A robot's fork carriage hangs from its lifting arm on a pair of short links, which let it swing and fold away over the roof.

Needs, measured from the arm's axle:
- The arm's cross axle, 4.7 across with 1.84 ribs, turns in the arm. Both links must turn together with it.
- The carriage's hinge pin, 4.72 across, is 8 mm away and turns freely in the link.
- A stop pin is 16 mm away on the same line. It is a snap pin for a 4.9 hole and limits the carriage's swing.
- Each link has a layer 8 mm thick.
- Load: up to 10 N at the hinge, at worst all on one link. It comes from 4.9 N on the forks and from the chassis edge that the carriage leans on.
- Yearly need: 2.

Three points on one line at 8 mm steps make a straight beam with three holes. It is 23.4 mm long, 7.4 wide and 7.8 thick.

The first hole is a cross hole. It keys both links to the same axle, so one side of the carriage can't run ahead of the other. It is 0.08 mm under the axle at its waist and opens toward both faces, so the axle goes in by hand and still grips.

The other two holes are round, 4.9 across. The hinge pin has 0.18 mm of play in the middle one, and the stop pin snaps into the last. Counterbores of 6.1 x 0.9 take their collars.

The load's moment is only 10 x 8 = 80 N mm, so the pins set the section. I print the link flat in tough resin, which keeps the holes round.

CAD program (CadQuery, mm):

```python
"""Hanger link."""

from math import radians, sqrt, tan
import cadquery as cq

PITCH = 8.0
PLAY = 0.1  # off every outer face
HOLE_D = 4.9
CBORE_D, CBORE_H, LEAD_IN = 6.1, 0.9, 0.2  # for the collar and the barbs of a stock pin
WIDE = PITCH - 2 * PLAY  # one module
ARM_W = 7.4
AXLE_D, AXLE_RIB = 4.7, 1.84
CROSS_GRIP, CROSS_TAPER = 0.08, 0.5  # a cross hole is this much under its axle at its waist, and opens toward both mouths by so many degrees


def cross(span, rib, z):
    """The outline of a cross with rounded tips, at height z."""
    r, h = span / 2, rib / 2
    tip = sqrt(r**2 - h**2)
    return (
        cq.Workplane("XY", origin=(0, 0, z))
        .moveTo(tip, -h)
        .threePointArc((r, 0), (tip, h))
        .lineTo(h, h)
        .lineTo(h, tip)
        .threePointArc((0, r), (-h, tip))
        .lineTo(-h, h)
        .lineTo(-tip, h)
        .threePointArc((-r, 0), (-tip, -h))
        .lineTo(-h, -h)
        .lineTo(-h, -tip)
        .threePointArc((0, -r), (h, -tip))
        .lineTo(h, -h)
        .close()
        .val()
    )


def cross_socket(depth):
    """One end of a cross hole: tight at z = 0, opening to its mouth at z = depth."""
    ease = 2 * depth * tan(radians(CROSS_TAPER)) - CROSS_GRIP
    waist = cross(AXLE_D - CROSS_GRIP, AXLE_RIB - CROSS_GRIP, 0)
    mouth = cross(AXLE_D + ease, AXLE_RIB + ease, depth)
    return cq.Workplane(obj=cq.Solid.makeLoft([waist, mouth]))


def hole_mouth():
    """(radius, depth) from a face into a pin hole: a counterbore and a lead-in."""
    return [(0, -PLAY), (CBORE_D / 2, -PLAY), (CBORE_D / 2, CBORE_H), (HOLE_D / 2 + LEAD_IN / 2, CBORE_H), (HOLE_D / 2, CBORE_H + LEAD_IN)]


def pin_hole(length=WIDE):
    """A pin hole along z, with a counterbore at each end."""
    half = [(r, length / 2 - depth) for r, depth in hole_mouth()]
    return (
        cq.Workplane("XZ")
        .polyline([(r, -z) for r, z in half] + half[::-1])
        .close()
        .revolve(360, (0, 0, 0), (0, 1, 0))
    )


count = 2
holes = [(i * PITCH, 0) for i in range(count + 1)]
gaps = [((i + 0.5) * PITCH, 0) for i in range(count)]

piece = (
    cq.Workplane("XY", origin=(0, 0, -WIDE / 2))
    .center(count * PITCH / 2, 0)
    .slot2D(count * PITCH + ARM_W, ARM_W)
    .extrude(WIDE)
)

# the first hole takes an axle, the others take pins
socket = cross_socket(PITCH / 2)
piece = piece.cut(socket).cut(socket.rotate((0, 0, 0), (1, 0, 0), 180))
for x, y in holes[1:]:
    piece = piece.cut(pin_hole().translate((x, y, 0)))

# dimples between the holes, in both faces
face = cq.Workplane("XY", origin=(0, 0, WIDE / 2 - CBORE_H))
dimples = (
    face.pushPoints(gaps)
    .rect(3.0, 5.0)
    .extrude(CBORE_H)
    .cut(
        cq.Workplane("XY", origin=(0, 0, WIDE / 2 - CBORE_H))
        .pushPoints(holes)
        .circle(ARM_W / 2)
        .extrude(CBORE_H)
    )
)
piece = piece.cut(dimples).cut(dimples.mirror("XY"))

result = piece
```
